- Keeps soldered joints in a stepper motor from touching the earthed aluminium cover behind them.
- All sizes are from the motor's axis. The cover's floor is flat from a radius of 26.9 mm out to an octagon 38.3 mm from axis to sides, with corners rounded at about 2 mm. Fillets rise beyond both edges.
- Joints face the floor about 4 mm away, from 32.5 mm out to an octagon of 37.1 mm. Leads, with the cord that ties them, come within 2.2 mm of it.
- 72 V in use, 500 V in test, up to about 100 °C.
- It must stay in place while the cover is fitted blind over the wiring.
- 20,000 a year.

Nothing loads this part, so it only has to cover the floor and stay there. Self-adhesive polyester film, 0.25 mm thick, does both: it insulates far beyond 500 V and needs no clips. A steel-rule die cuts it from the roll.

Film that climbs a fillet peels, so both edges stop on the flat. The bore is 54.5 mm, which leaves about 0.3 mm to the inner fillet. The outside is an octagon 38.1 mm from axis to sides, with corners of 2 mm radius, just inside the outer fillet. It still reaches 1 mm beyond the outermost joints' centres. The octagon also sets the ring's angle when it is laid in, and any of its eight positions will do.

The part in CadQuery (millimetres):

```python
"""Film ring."""

import math
import cadquery as cq

POLES = 8
POLE_PITCH = 360 / POLES
BOARD_CORNER_R = 2
RING_T = 0.25
RING_BORE = 54.5
RING_APOTHEM = 38.1

result = (
    cq.Workplane("XY")
    .transformed(rotate=(0, 0, POLE_PITCH / 2))
    .polygon(POLES, 2 * RING_APOTHEM / math.cos(math.pi / POLES))
    .extrude(RING_T)
    .edges("|Z")
    .fillet(BOARD_CORNER_R)
    .cut(cq.Workplane("XY").circle(RING_BORE / 2).extrude(RING_T))
)
```
